On the flat underside of a floor-cleaning robot, 10 mm above the floor, the plastic chassis has a drilled gate scar 6 mm across, 0.1 mm deep at its rim and 1.9 mm at its middle, which this part must hide for good. Measured from the scar's centre, a drain with a mouth of 2.8 mm lies 16.5 mm to the rear and must stay open; a water outlet lies 30.5 mm to the rear, an opening's edge 27 mm ahead, and two ports begin 50 mm to either side. Door sills scrape along here, mop water wets it, and 300,000 are needed a year.

The part only has to cover a scar, stay flat and survive sills and water. Stainless steel 304 does this without a coating. A sheet of 0.5 mm takes little of the 10 mm ground clearance.

The outline is a plain rectangle of 50 × 41 mm, which stays clear of the ports and the water outlet. It leaves about 2,000 mm² for adhesive, so no screw has to pierce the chassis. The four outer corners have a radius of 2.5 mm, so that none of them is sharp enough to catch. The two corners where the slot meets the rear edge could catch on a sill too if they were square, so they are rounded to 1 mm.

A slot 6 mm wide runs in from the rear edge and ends in a half round about the drain. It leaves 1.6 mm of room on each side of the drain's mouth. Being open at the rear, it lets water run off.

With no bends or holes, the plate is blanked from strip in one stroke. Tumbling then takes off the burr.

The part in build123d (millimetres):

```python
"""Belly plate, drawn about the scar's centre: Y forward, Z up from the face toward the floor.
WELL_DRAIN and PLATE_Y are counted from the robot's middle."""

import math
from build123d import *

DRAFT = 0.7  # degrees, on all moulded walls
WELL_DRAIN = (0, -68)
PLATE_Y, PLATE_SIZE, PLATE_THICK = -51.5, (50, 41), 0.5
ADD = Mode.ADD
CUT = Mode.SUBTRACT


def discs(d, *spots, bore=0):
    with BuildSketch() as sketch:
        with Locations(*(spots or [(0, 0)])):
            Circle(d / 2)
            if bore:
                Circle(bore / 2, mode=CUT)
    return sketch.sketch


def pads(wide, long, *spots, r=0, angle=0):
    """Rectangles about the spots."""
    with BuildSketch() as sketch:
        with Locations(*(spots or [(0, 0)])):
            RectangleRounded(wide, long, r, rotation=angle) if r else Rectangle(wide, long, rotation=angle)
    return sketch.sketch


def rect(x0, x1, y0, y1, r=0):
    return pads(abs(x1 - x0), abs(y1 - y0), ((x0 + x1) / 2, (y0 + y1) / 2), r=r)


def drafted(sketch, start, end, draft=DRAFT, plane=Plane.XY):
    """Solids that rise from the sketch at the height start and narrow toward end."""
    way, solids = math.copysign(1, end - start), []
    for face in sketch.faces():
        solid = Solid.extrude(face.moved(Pos(0, 0, start)), (0, 0, end - start))
        if draft:
            sides = [side for side in solid.faces() if abs(side.normal_at().Z) < 0.5]
            solid = solid.draft(sides, Plane((0, 0, start), z_dir=(0, 0, way)), draft)
        solids.append(solid.moved(plane.location))
    return solids


def rise(sketch, start, end, mode=ADD, draft=DRAFT, plane=Plane.XY):
    """Extrudes a sketch with draft: a wall or boss from its root to its tip."""
    add(drafted(sketch, start, end, draft, plane), mode=mode)


def slab(sketch, start, end, mode=ADD, plane=Plane.XY):
    """Extrudes without draft: plates, low steps and bought parts."""
    rise(sketch, start, end, mode, 0, plane)


def plate_plan():
    notch = WELL_DRAIN[1] - PLATE_Y
    with BuildSketch() as plan:
        add(pads(*PLATE_SIZE, r=2.5) - (discs(6, (0, notch)) + rect(-3, 3, notch - 8, notch)))
        fillet([v for v in plan.vertices().group_by(Axis.Y)[0] if abs(v.X) < 4], 1)  # the slot's corners at the rear edge, so that no sill catches them
    return plan.sketch


with BuildPart() as plate:
    slab(plate_plan(), 0, PLATE_THICK)

result = plate.part
```
